- Holds and seals one plastic capillary, 3.2 outside diameter, in a port of a solvent-waste cap.
- Datum: the port's mouth, depths inward. Thread 1/4-28 UNF (6.35 x 0.907) to 9 deep. Then a conical seat in PTFE, 40° included, from 5.5 across at 10.05 to 3.5 across at 12.8. A 3.5 passage follows, and the tube runs on through it.
- The capillary is pushed through by hand first, then gripped and sealed, inside and outside, by tightening.
- Fingers only, 0.2 N m.
- Neighbouring ports: 16.3 between centres. Beside the end port is the vent, 15.4 between centres, which takes an exhaust filter or a plug with a knob 20 across. Fingers must get between.
- Water, alcohols, acetonitrile, dilute acid; 0 to 80 °C; vapour-tight at 50 mbar.
- Needed: 8,000 a year.

One moulded piece does the work of a screw and a ferrule. The nose has the seat's own 40° cone, so tightening squeezes its thin tip onto the tube. PFA is soft enough for that, resists the waste and can be injection moulded.

The bore is 3.24 for the first 3 mm, just 0.04 over the tube. It widens to 3.44 further up and ends in a funnel for threading the tube in. The tip is 4.14 across, which leaves 0.45 of wall to close.

Tip on seat, the nose lies 11.9 deep, and the head stays more than 2 mm off the mouth. The nose therefore always lands first.

The head is 7 across and 6 high, with six shallow flutes, and leaves 9 mm or more to the next one. In the end port it leaves only 5 mm to the vent plug's knob, so that fitting is tightened before the vent's plug or filter goes in.

The weak spot is the thread's root, 5.24 over a 3.38 bore: 0.2 N m gives 8.6 MPa in shear, about PFA's yield. It must never see a spanner, and the torque is to be tested.

The part in build123d (millimetres):

```python
"""Blue fitting, with heights from its tip. Seated, the tip lies 11.9 inside the port's mouth, and z points out of the port."""

from math import radians, tan
from build123d import *

UNF = (6.35, 0.907)  # 1/4-28 UNF
SEAT_ANGLE = 20
TUBES, TUBE_PLAY = (1.6, 2.3, 3.2), 0.04
NOSE_H, GRIP_H, TIP_D = 6, 3, 3.2
NOSE_D, TIP_WALL = 5.1, 0.45
FITTING_SHANK_H, FITTING_NECK_D, FITTING_NECK_H = 7.5, 5.4, 1
HEAD_D, HEAD_H, HEAD_DRAFT = 7, 6, 1
FLUTE_R, FLUTE_DEPTH, FLUTE_H, SHORT_FLUTE_H = 3, 0.55, 5, 1.5
ENTRY_D, ENTRY_CHAMFER = 3.6, 0.3
SHANK_PLAY, ENTRY_H, PLUG_FLOOR = 0.2, 3.5, 2.5  # the bore is narrow from the neck down
HEAD_Z = NOSE_H + FITTING_SHANK_H + FITTING_NECK_H
FITTING_H = HEAD_Z + HEAD_H
EDGE = 0.5


def slope(degrees):
    return tan(radians(degrees))


def tip_d(tube):
    return max(TIP_D, tube + TUBE_PLAY + 2 * TIP_WALL)


def section(*points):
    """Half a section about z, from (diameter, height) corners."""
    with BuildSketch(Plane.XZ) as sketch:
        Polygon(*[(d / 2, z) for d, z in points], align=None)
    return sketch.sketch


def turned(*points):
    with BuildPart() as body:
        revolve(section(*points), Axis.Z)
    return body.part


def ring_edges(body, *circles):
    """The circular edges at these (diameter, height) places."""
    return [e for e in body.edges().filter_by(GeomType.CIRCLE) for d, z in circles if abs(2 * e.radius - d) + abs(e.arc_center.Z - z) < 0.01]


def fitting_core(tube):
    """The bore: a funnel in the head, narrow through neck and thread, and close to the tube in the nose."""
    bore = (tube or TUBES[1]) + TUBE_PLAY
    end = [(0, 0), (bore, 0), (bore, GRIP_H)] if tube else [(0, PLUG_FLOOR), (bore, PLUG_FLOOR)]
    return turned(*end, (bore + SHANK_PLAY, FITTING_H - ENTRY_H), (ENTRY_D, FITTING_H - ENTRY_H / 2), (ENTRY_D + 0.05, FITTING_H - ENTRY_CHAMFER),
                  (ENTRY_D + 2 * ENTRY_CHAMFER, FITTING_H), (0, FITTING_H))


tube = TUBES[2]

tip, top_d = tip_d(tube), HEAD_D - 2 * HEAD_H * slope(HEAD_DRAFT)
thread_top = NOSE_H + FITTING_SHANK_H
with BuildPart() as fitting:
    add(turned((0, 0), (tip, 0), (NOSE_D, (NOSE_D - tip) / 2 / slope(SEAT_ANGLE)), (NOSE_D + 0.1, NOSE_H),
               (UNF[0], NOSE_H + EDGE), (UNF[0], thread_top - EDGE), (FITTING_NECK_D, thread_top), (FITTING_NECK_D, HEAD_Z - EDGE / 2),
               (HEAD_D, HEAD_Z + EDGE / 2), (top_d, FITTING_H), (0, FITTING_H)))
    chamfer(ring_edges(fitting, (top_d, FITTING_H)), EDGE / 2)
    for bearing, length in [(0, SHORT_FLUTE_H), (60, FLUTE_H), (120, FLUTE_H)]:
        with PolarLocations(top_d / 2 + FLUTE_R - FLUTE_DEPTH, 2, bearing):
            add(turned((0, FITTING_H), (2 * FLUTE_R, FITTING_H), (2 * FLUTE_R - length * slope(2 * HEAD_DRAFT), FITTING_H - length + 1),
                       (2 * FLUTE_R - 2, FITTING_H - length), (0, FITTING_H - length)), mode=Mode.SUBTRACT)
    add(fitting_core(tube), mode=Mode.SUBTRACT)

result = fitting.part
```
